Where a cable harness enters the rear of a robot's turning forearm, it must be held exactly on the forearm's axis. Design the support for its clamp.

Datum: the point where that axis meets the rear face of the fixed gear cover. The cover has two M6 threads 68 mm below the axis, 20 mm to either side. The clamp is a bought plastic block, 50 mm across the harness, 30 mm along it and 36 mm high, with a 20 mm bore at mid-height. Its centre belongs 29 mm behind the cover. Two M6 screws, 33 mm apart across the harness, pass down through it. A turning sleeve ends 1 mm inside the cover's face, so nothing may project forward. Allow for 100 N of harness pull. 1,500 a year.

The clamp needs a level seat 18 mm below the axis, and the threads are in an upright face, so a plain bent angle joins the two. I laser cut it from 3 mm DC01 steel, bend it once and zinc plate it.

It is 64 mm wide, 7 mm more than the clamp on each side. The upright leg is 62 mm long and lies flat on the cover, 1 mm clear of the sleeve's end. Its two 6.6 mm holes are 50 mm below the seat. The seat reaches 46 mm back, which carries the whole 30 mm of the clamp.

M6 threads cut in 3 mm sheet would have only three turns, so two 8.7 mm holes take clinch nuts, pressed in from below.

A 100 N pull along the harness acts 68 mm above the lower screws. It bends the upright leg at their holes with about 90 MPa, which the steel stands.

The model, in FreeCAD:

```python
"""Clamp angle. The origin lies on the cover's rear face, 18 mm below the forearm's axis, level with the seat; x points up, y across and z back, away from the cover."""

import math
import FreeCAD as App
import Part
from FreeCAD import Vector


def grid(us, vs, centre=(0, 0)):
    return [(centre[0] + u, centre[1] + v) for u in us for v in vs]


ELBOW_RISE = 200
CLEAR = {3: 3.4, 4: 4.5, 5: 5.5, 6: 6.6, 8: 9, 10: 11, 12: 13.5, 16: 17.5, 24: 26}
CLINCH_HOLE = 8.7
SMALL_CLAMP = (20, 50, 36, 33)
BRACKET_SHEET = 3
BRACKET_W = 64
ANGLE_FOOT, ANGLE_TOP, ANGLE_CLAMP = 62, 46, 29
ANGLE_SCREWS = grid((-20, 20), (ELBOW_RISE - 68,))


def clamp_points(clamp):
    return grid((0,), (-clamp[3] / 2, clamp[3] / 2))


def folded(foot, top, thickness, width):
    """A strip bent at a right angle, its outer faces on x = 0 and z = 0; the inside radius is one thickness."""
    outer = 2 * thickness

    def at(x, z):
        return Vector(x, -width / 2, z)

    def on_bend(radius, angle):
        a = math.radians(angle)
        return at(-outer + radius * math.cos(a), outer + radius * math.sin(a))

    def bend(radius, *angles):
        return Part.Arc(*[on_bend(radius, angle) for angle in angles]).toShape()

    section = Part.Wire([
        Part.makeLine(at(-foot, 0), on_bend(outer, -90)),
        bend(outer, -90, -45, 0),
        Part.makeLine(on_bend(outer, 0), at(0, top)),
        Part.makeLine(at(0, top), at(-thickness, top)),
        Part.makeLine(at(-thickness, top), on_bend(thickness, 0)),
        bend(thickness, 0, -45, -90),
        Part.makeLine(on_bend(thickness, -90), at(-foot, thickness)),
        Part.makeLine(at(-foot, thickness), at(-foot, 0)),
    ])
    return Part.Face(section).extrude(Vector(0, width, 0))


ANGLE_HOLES = [(v - ELBOW_RISE + SMALL_CLAMP[2] / 2, u) for u, v in ANGLE_SCREWS]

angle = folded(ANGLE_FOOT, ANGLE_TOP, BRACKET_SHEET, BRACKET_W)
holes = [Part.makeCylinder(CLEAR[6] / 2, BRACKET_SHEET + 2, Vector(x, y, -1)) for x, y in ANGLE_HOLES]
# clinch nuts
holes += [
    Part.makeCylinder(CLINCH_HOLE / 2, BRACKET_SHEET + 2, Vector(-BRACKET_SHEET - 1, v, ANGLE_CLAMP), Vector(1, 0, 0))
    for _, v in clamp_points(SMALL_CLAMP)
]

result = angle.cut(holes)
Part.show(result)
```
